A patrol robot's welded steel frame needs a sloping member on each side of its back, 100 a year, all alike for left and right. Its centreline falls rearward at 43°. At the top it closes the end of a 25 mm square rafter that rises rearward at 20.5°, and must finish flush with the rafter's top face. Measure down the centreline from that face: the axis of an upright post of 25 mm square tube, which ends on the underside, crosses at 372 mm, and the inner face of a cover, rising rearward at 18.5°, crosses at 409.3 mm. A plastic trim is screwed to the outboard face with M5 screws at 22 and 397 mm. When the robot hits a slab edge, the top joint sees an estimated 140 N m of bending in the vertical plane. The frame is used outdoors.

Square tube of 25 x 1.5 mm matches the rafter and post, so their side faces lie flush with its own. Along the sides, the welds must fill the grooves that its 3 mm corner radii leave. With these rounded corners its section modulus is 973 mm³, and 140 N m gives 144 MPa against a yield of 235.

The saw sets the shape: two bevels, 26.5° from square at the top and 28.5° at the bottom, 409 mm apart on the centreline. The lower end stops just short of the cover.

A 1.5 mm wall is too thin for an M5 thread, so the screws get rivet nuts in 7 mm holes. I drill these in both side walls. One piece then serves left and right, and the unused holes do little harm, as they lie at mid-height, where bending stress is lowest. S235 is cheap and welds easily, and the coating of the finished frame protects it.

CAD program (OpenSCAD, mm):

```openscad
// Stay.

$fn = 96;

SHEET = 2;
PLATE = 5;
TUBE = 25;
TUBE_WALL = 1.5;
TUBE_R = 3;
WALL = 3;  // printed shells
LEAD_IN = 0.5;
RIVET_HOLE = 7;
SKIRT_Z = 115;
KNEE_X = 355;
RISE_ANGLE = 18.5;
HOOD_Z = 366;
HOOD_ANGLE = 20.5;
APEX_X = 563;
BACK_ANGLE = 43;
GAP = 0.5;
RAFTER_DEPTH = SHEET + PLATE + TUBE / 2;
STAY_DEPTH = 54;
SIDES = [-1, 1];  // left, right
eps = 0.01;

// Lines of the side view: [x, z, angle]
function line(x, z, angle, off = 0) = [x - off * sin(angle), z + off * cos(angle), angle];

function along(a, distance) = [a[0] + distance * cos(a[2]), a[1] + distance * sin(a[2])];

function meet(a, b) =
    along(a, ((b[0] - a[0]) * sin(b[2]) - (b[1] - a[1]) * cos(b[2])) / sin(b[2] - a[2]));

function upright(x) = [x, 0, 90];

function hood_line(off = 0) = line(0, HOOD_Z, HOOD_ANGLE, off);

function back_line(off = 0) =
    let (apex = meet(hood_line(), upright(APEX_X)))
    line(apex[0], apex[1], -BACK_ANGLE, off);

function rise_line(off = 0) = line(KNEE_X, SKIRT_Z, RISE_ANGLE, off);

// A square with round corners.
module rounded(size, r) {
    offset(r = r) square(size - 2 * r, center = true);
}

// A bore that fits, with a lead-in, down from z = 0.
module seat(d, depth) {
    translate([0, 0, -depth - eps])
        cylinder(d = d, h = depth + 2 * eps);
    translate([0, 0, -LEAD_IN])
        cylinder(d1 = d, d2 = d + 2 * (LEAD_IN + eps), h = LEAD_IN + eps);
}

// A square tube along x, its ends bevelled by start and end degrees.
module box_tube(size, wall, r, length, start = 0, end = 0) {
    a = tan(start) * size;
    b = tan(end) * size;
    h = size;
    intersection() {
        translate([-size, 0, 0])
            rotate([90, 0, 90])
                linear_extrude(length + 2 * size)
                    difference() {
                        rounded(size, r);
                        rounded(size - 2 * wall, max(r - wall, 0));
                    }
        rotate([90, 0, 0])
            linear_extrude(2 * size, center = true)
                polygon([[-a, -h], [length - b, -h], [length + b, h], [a, h]]);
    }
}

// The stay's axis, and the lines that cut its two ends
AXIS = back_line(-STAY_DEPTH);
FRAME_OUT = hood_line(TUBE / 2 - RAFTER_DEPTH);
RISE = rise_line(WALL + GAP);
START = meet(AXIS, FRAME_OUT);
LENGTH = norm(meet(AXIS, RISE) - START);
TRIM_SCREWS = [for (v = [3, 378]) along(AXIS, v)];

module stay() {
    difference() {
        box_tube(TUBE, TUBE_WALL, TUBE_R, LENGTH,
                 90 - (FRAME_OUT[2] - AXIS[2]), 90 - (RISE[2] - AXIS[2]));
        // in both walls, so that left and right are one piece
        for (p = TRIM_SCREWS, s = SIDES)
            translate([norm(p - START), s * TUBE / 2, 0])
                rotate([-90 * s, 0, 0])
                    seat(RIVET_HOLE, TUBE_WALL);
    }
}

stay();
```
